We need a carrier for the coil of a 24 V holding brake, 10,000 a year. It lies in a ring-shaped pocket in a steel body, between radii of 26 and 42.5 mm and 18.5 mm deep from the pole face, and must stay below that face. It takes 1300 turns of 0.355 mm enamelled wire, about 0.395 mm over the enamel. The wire's start lies at the drum and has to come out past the full winding, at the end by the pocket's floor. The coil runs warm, in insulation class F, and is glued in; nothing moves.

The wire needs about 1300 × 0.395² = 203 mm², and the pocket is only 16.5 mm wide, so the walls must be thin. Glass-filled PBT can be moulded at 1 mm and insulates the coil from the steel.

The bobbin is 18 mm long, with 0.3 mm of play at the rim. Round the inner pole it has 0.1 mm at the pocket's floor and 0.3 mm at the other end, as the bore tapers to let its core draw out. Its drum has a radius of 27.2 mm. The cheeks are 1.3 mm thick at the root and 1 mm at the rim, a slope that lets the slides between them draw out. About 235 mm² is left for the wire.

Drum and cheeks meet in a radius of 0.6 mm inside and 1.6 mm outside, so the wall keeps its thickness round the corner. A slit 2 mm wide in the rear cheek starts just outside the drum and lets the first turn's end come up without crossing the layers.

The part in OpenSCAD (millimetres):

```openscad
// Brake bobbin. z = 0 is its front end, 0.5 mm below the pole face; z points to the pocket's floor, on which the rear cheek lies.

$fn = 240;
eps = 0.01;

POCKET_R = [26, 42.5];
BOBBIN_L = 18;
BOBBIN_WALL = 1;
BOBBIN_PLAY = 0.2;
BOBBIN_SLIT = 2;
BOBBIN_INSIDE_R = 0.6;  // between drum and cheeks
BOBBIN_OUTSIDE_R = BOBBIN_INSIDE_R + BOBBIN_WALL;
ARC_STEPS = 16;

function unit(v) = v / norm(v);

// The arc that rounds corner p between its neighbours a and b.
function arc(a, p, b, radius) =
    let (
        u = unit(a - p),
        v = unit(b - p),
        half = acos(u * v) / 2,
        centre = p + unit(u + v) * radius / sin(half),
        start = p + u * radius / tan(half) - centre,
        from = atan2(start.y, start.x),
        turn = sign(v.x * u.y - u.x * v.y) * (180 - 2 * half)
    )
    [for (i = [0 : ARC_STEPS])
        let (angle = from + turn * i / ARC_STEPS)
        centre + radius * [cos(angle), sin(angle)]];

// A closed outline; a third number at a point is the radius of that corner.
module outline(points) {
    n = len(points);
    corners = [for (p = points) [p[0], p[1]]];
    polygon([for (i = [0 : n - 1])
        each len(points[i]) == 3
            ? arc(corners[(i + n - 1) % n], corners[i], corners[(i + 1) % n], points[i][2])
            : [corners[i]]]);
}

BOBBIN_R = POCKET_R[0] + BOBBIN_PLAY / 2;
BOBBIN_DRUM = BOBBIN_R + BOBBIN_WALL + 0.1;
BOBBIN_RIM = POCKET_R[1] - 0.3;
BOBBIN_ROOT = BOBBIN_WALL + 0.3;
BOBBIN_SLIT_AT = BOBBIN_DRUM + BOBBIN_INSIDE_R + 0.1;
DRUM_CORNERS = [for (z = [BOBBIN_ROOT, BOBBIN_L - BOBBIN_ROOT]) [BOBBIN_DRUM, z, BOBBIN_INSIDE_R]];
WINDING_ROOM = [[BOBBIN_RIM, BOBBIN_WALL], each DRUM_CORNERS, [BOBBIN_RIM, BOBBIN_L - BOBBIN_WALL]];

module bobbin() {
    difference() {
        rotate_extrude()
            outline([
                [BOBBIN_R + 0.2, 0, BOBBIN_OUTSIDE_R],
                [BOBBIN_RIM, 0],
                each WINDING_ROOM,
                [BOBBIN_RIM, BOBBIN_L],
                [BOBBIN_R, BOBBIN_L, BOBBIN_OUTSIDE_R]
            ]);
        // the start of the wire comes up through this slit
        translate([-BOBBIN_SLIT / 2, BOBBIN_SLIT_AT, BOBBIN_L - BOBBIN_ROOT - 1])
            cube([BOBBIN_SLIT, BOBBIN_RIM, BOBBIN_ROOT + 1 + eps]);
    }
}

bobbin();
```
